This part bolts an air-over-oil cylinder to a spindle head, in a 60 H7 bore 4 mm deep and by four M12 bolts on an 84 mm square; 3,000 a year, in coolant mist. Behind the mounting face, a 78 mm gland seats at 24 mm, its 62.92 mm nose, sealed by an O-ring round it, ending at 5 mm with a 1.5 mm air gallery ahead, and its 3 mm pin stands 5 mm out, 35.5 mm from the axis; on that side a switch plate lies 55 mm from the axis, on M5 screws 12 mm behind the face, 9 and 29 mm to the same side of centre. Eight M8 socket screws on a 91 mm circle, heads toward the spindle, clamp 12.5 kN each and carry 77 kN in all, while a 40 mm rod, with a waist that comes to 2 mm behind the face, slides past 10 bar air that must not escape.

The flange links the head's four bolts to the eight screws that carry the oil reaction. It is milled from 6061-T6 plate, with spigot and bores turned, and black anodised against the mist.

- **Spigot:** 60 h7 and 3 mm high, so it clears the floor of the head's bore by 1 mm.
- **Screw heads:** counterbores 9 mm deep sink the 8 mm heads below the mounting face and leave 15 mm of metal under them. Each head presses with 12,500 N / 76 mm² = 164 MPa.
- **Gland register:** 63 mm wide and 20.5 mm deep, which leaves the 1.5 mm gallery.
- **Rod seal:** its groove runs from 1.5 mm ahead of the mounting face to 1.65 mm behind it, partly inside the spigot. That keeps the O-ring clear of the rod's waist, which would let air out.
- **Switch plate:** its two M5 threads lie in the metal between the bolt holes.

Bending between the two sets of bolts at 77 kN needs a proof test.

The model, in CadQuery:

```python
"""Flange."""

import cadquery as cq
from math import cos, radians, sin, tan

M5 = (5, 0.8, 4.2)  # d, pitch, core
EDGE, LEAD = 0.5, 1  # broken edges; lead-ins for O-rings
O_WIDE = 3.15
SQUARE, CORNER_D, CORNER_BLEND, FLANGE_T = 110, 140, 15, 24
SPIGOT_D, SPIGOT_H = 60, 3  # 60 h7, into the spindle head
PITCH, MOUNT_D = 84, 13  # four M12 mounting bolts
BOLT_R, BOLT_N, BOLT_START = 45.5, 8, 22.5
BOLT_HOLE = 8.5
BOLT_SINK_D = 14
BOLT_SINK = 9
ROD_D, ROD_BORE = 40, 40.3
REGISTER_D, REGISTER_DEEP = 63, 20.5  # centres the gland
ROD_GROOVE_D, FLANGE_GROOVE = 44.2, -1.5
DOWEL_R = 35.5
DOWEL_HOLE = 3.2
DOWEL_DEEP = 5.5
PLATE_SCREWS = [(12, -29), (12, -9)]
PLATE_TAP = 10.5
CORNERS = [(i * PITCH / 2, j * PITCH / 2) for i, j in ((1, 1), (-1, 1), (-1, -1), (1, -1))]
BOLTS = [(BOLT_R * cos(a), BOLT_R * sin(a)) for a in (radians(BOLT_START + k * 360 / BOLT_N) for k in range(BOLT_N))]


def turned(*points):
    """A half section of (diameter, z), revolved."""
    half = cq.Workplane("XZ").polyline([(d / 2, z) for d, z in points]).close()
    return half.revolve(360, (0, 0, 0), (0, 1, 0))


def groove(d0, d1, z, wide=O_WIDE):
    return turned((d0, z), (d1, z), (d1, z + wide), (d0, z + wide))


def drill_point(d):
    return d / 2 / tan(radians(59))


def core_depth(pitch, deep):
    return round(deep + 1.5 * pitch + 0.15, 1)


def drilled(d, deep):
    return turned((0, 0), (d, 0), (d, -deep), (0, -deep - drill_point(d)))


def tapped(thread, deep):
    d, pitch, core = thread
    end = core_depth(pitch, deep)
    return turned((0, 0), (d, 0), (d, -deep), (core, -deep), (core, -end), (0, -end - drill_point(core)))


flange = (
    cq.Workplane("XY")
    .box(SQUARE, SQUARE, FLANGE_T, centered=(True, True, False))
    .intersect(cq.Workplane("XY").circle(CORNER_D / 2).extrude(FLANGE_T))
    .edges("|Z").fillet(CORNER_BLEND)
    .faces("|Z").edges().chamfer(EDGE)
)

spigot = cq.Workplane("XY").circle(SPIGOT_D / 2).extrude(-SPIGOT_H).faces("<Z").edges().chamfer(EDGE)
register_z = FLANGE_T - REGISTER_DEEP
bore = turned(
    (0, -SPIGOT_H),
    (ROD_BORE, -SPIGOT_H),
    (ROD_BORE, register_z),
    (REGISTER_D, register_z),
    (REGISTER_D, FLANGE_T - LEAD),
    (REGISTER_D + 2 * LEAD, FLANGE_T),
    (0, FLANGE_T),
)
flange = flange.union(spigot).cut(bore).cut(groove(ROD_D, ROD_GROOVE_D, FLANGE_GROOVE))

flange = (
    flange.copyWorkplane(cq.Workplane("XY"))
    .pushPoints(CORNERS).circle(MOUNT_D / 2).cutBlind(FLANGE_T)
    .pushPoints(BOLTS).circle(BOLT_HOLE / 2).cutBlind(FLANGE_T)
    .pushPoints(BOLTS).circle(BOLT_SINK_D / 2).cutBlind(BOLT_SINK)
)

flange = flange.cut(drilled(DOWEL_HOLE, DOWEL_DEEP).translate((DOWEL_R, 0, FLANGE_T)))

plate_hole = tapped(M5, PLATE_TAP).rotate((0, 0, 0), (0, 1, 0), 90)
for along, up in PLATE_SCREWS:
    flange = flange.cut(plate_hole.translate((SQUARE / 2, up, along)))

result = flange
```
